- Shows as a bright metal line, 2 to 3 mm wide, round a black camera housing, and joins the two housing halves electrically.
- Clamped between two flat cast rims, each 80 x 80 mm with R12 corners and a bare land about 3 mm wide along the sides.
- Four M2.5 screws pass through it, on a 66 mm square about the centre.
- At assembly it is laid on over a fitted circuit board: 62 x 52 mm, corners R3, centred. A socket on the board reaches 33.2 mm from the centre on one side, 12 mm wide.
- Its edge is touched, and wiped with 70% ethanol.
- 5,000 a year.

A flat frame of even thickness suits a progressive die, and 5052-H32 sheet polishes bright where a casting alloy would stay grey. At 2.5 mm it gives the line its width. After polishing it gets a clear passivation that still conducts, since it has to earth one half to the other.

The outside repeats the rims, 80 mm square with R12. The opening is 72 mm square, which leaves sides 4 mm wide, covers the rims' lands and passes the socket with 2.8 mm to spare. Its corners have a large radius, 24 mm: that still clears the board's corners by 1.6 mm, and leaves at least 3.6 mm of metal round the screw holes, more than the sheet is thick, so the webs survive piercing. The holes are 2.6 mm, close on the screws, which keeps the three edges flush.

The model, in FreeCAD:

```python
"""Band."""

import FreeCAD as App
import Part
from FreeCAD import Vector

SIDE = 80
CORNER = 12
BAND = 2.5
CASE_PITCH = 66
BAND_OPENING, BAND_OPENING_R, BAND_HOLE = 72, 24, 2.6
CASE_SCREWS = [Vector(x, y, 0)
               for x in (-CASE_PITCH / 2, CASE_PITCH / 2)
               for y in (-CASE_PITCH / 2, CASE_PITCH / 2)]


def rounded_plate(side, radius, height):
    """A square plate centred on the origin, with rounded corners."""
    plate = Part.makeBox(side, side, height, Vector(-side / 2, -side / 2, 0))
    corners = [e for e in plate.Edges if abs(e.CenterOfMass.z - height / 2) < 1e-6]
    return plate.makeFillet(radius, corners)


band = rounded_plate(SIDE, CORNER, BAND)
opening = rounded_plate(BAND_OPENING, BAND_OPENING_R, BAND)
holes = [Part.makeCylinder(BAND_HOLE / 2, BAND, p) for p in CASE_SCREWS]
band = band.cut([opening] + holes)

result = band
Part.show(result)
```
